- Joins a toothed belt pulley and a sensor wheel to a camshaft nose, and keeps all three in phase.
- Datum: the big end of the shaft's taper; distances run outward.
- Taper 28 mm at 0 to 24.4 mm at 18, where the shaft ends. Key 4 mm wide, its top 15 mm from the axis.
- An M12×1.5 bolt of class 10.9 with a 35 mm washer pulls from outside, with about 45 kN.
- Pulley web from 15 to 22 mm: 40 mm bore, three slots for M8 bolts on 28 mm radius, at 60°, 180° and 300° from the key.
- Sensor wheel: 2 mm mild steel sheet with a 46.2 mm hole, lying from 3 to 5 mm; it is never taken off.
- A 6 mm timing pin passes at 30 mm radius, 240° from the key, anticlockwise seen from outside.
- Torque peaks at 135 N·m. Dry, behind a belt guard.
- 100,000 a year.

Torque should go through friction, with the key only placing the hub. On the 1:5 taper, 45 kN and a friction of 0.12 give 0.12 × 45 / (0.0995 + 0.119) × 13.1 mm, about 320 N·m, over twice the peak. The hub ends at 21 mm, 3 mm past the shaft, so the washer draws on the hub and never on the shaft.

The sensor wheel is welded on, so I want low carbon: 16MnCr5, forged, turned from both ends and blackened. The keyway is broached right through.

A 46 mm neck, 5 mm long, centres the wheel against the back of a 72 mm flange. The flange is 10 mm thick, threaded M8 in three places. At 28 mm radius, 135 N·m is 4.8 kN, which needs 13.4 kN per bolt at the same friction of 0.12, well within an M8. A 39.9 mm pilot centres the pulley. The 6 mm timing hole goes through the flange.

The part in FreeCAD (millimetres):

```python
"""Hub. z runs outward along the camshaft's axis; the big end of the taper, the brief's datum, lies at z = 161, and the key toward +x."""

import math

import FreeCAD as App
import Part
from FreeCAD import Vector

TAPER_FROM = 161
CAM_NOSE = 179
TAPER_D = (28, 24.4)
SINCE_FIRING = (300, 60, 180)  # cam degrees, for each cylinder
KEY_FLOOR = 11
KEY_B = 4
M8_D = 8  # threads are cut at their major diameter
WEB_X, PILOT_D, PULLEY_BOLT_R = (176, 183), 40, 28
HUB_D, HUB_NECK, HUB_FLANGE_X = 72, 46, 166
TIMING_R, TIMING_D = 30, 6  # a pin through pulley, hub and sensor wheel enters the head when the pump-end cylinder fires
TIMING_ANGLE = (180 - SINCE_FIRING[0]) % 360

HUB_END, KEYWAY_TO = WEB_X[1] - 1, KEY_FLOOR + KEY_B + 0.3
HUB_OUTLINE = [(HUB_NECK / 2, TAPER_FROM), (HUB_NECK / 2, HUB_FLANGE_X), (HUB_D / 2, HUB_FLANGE_X), (HUB_D / 2, WEB_X[0]),
               (PILOT_D / 2 - 0.05, WEB_X[0]), (PILOT_D / 2 - 0.05, HUB_END)]
BORE_OUTLINE = [(TAPER_D[1] / 2, HUB_END), (TAPER_D[1] / 2, CAM_NOSE), (TAPER_D[0] / 2, TAPER_FROM)]


def hole(diameter, radius, angle):
    a = math.radians(angle)
    return Part.makeCylinder(diameter / 2, HUB_END - TAPER_FROM,
                             Vector(radius * math.cos(a), radius * math.sin(a), TAPER_FROM))


keyway = Part.makeBox(KEYWAY_TO, KEY_B, HUB_END - TAPER_FROM, Vector(0, -KEY_B / 2, TAPER_FROM))

points = [Vector(r, 0, z) for r, z in HUB_OUTLINE + BORE_OUTLINE]
profile = Part.Face(Part.makePolygon(points + points[:1]))
hub = profile.revolve(Vector(0, 0, 0), Vector(0, 0, 1), 360).cut(keyway)

# pulley bolts and timing pin, through the flange
for angle in (60, 180, 300):
    hub = hub.cut(hole(M8_D, PULLEY_BOLT_R, angle))
hub = hub.cut(hole(TIMING_D, TIMING_R, TIMING_ANGLE))

result = hub
Part.show(result)
```
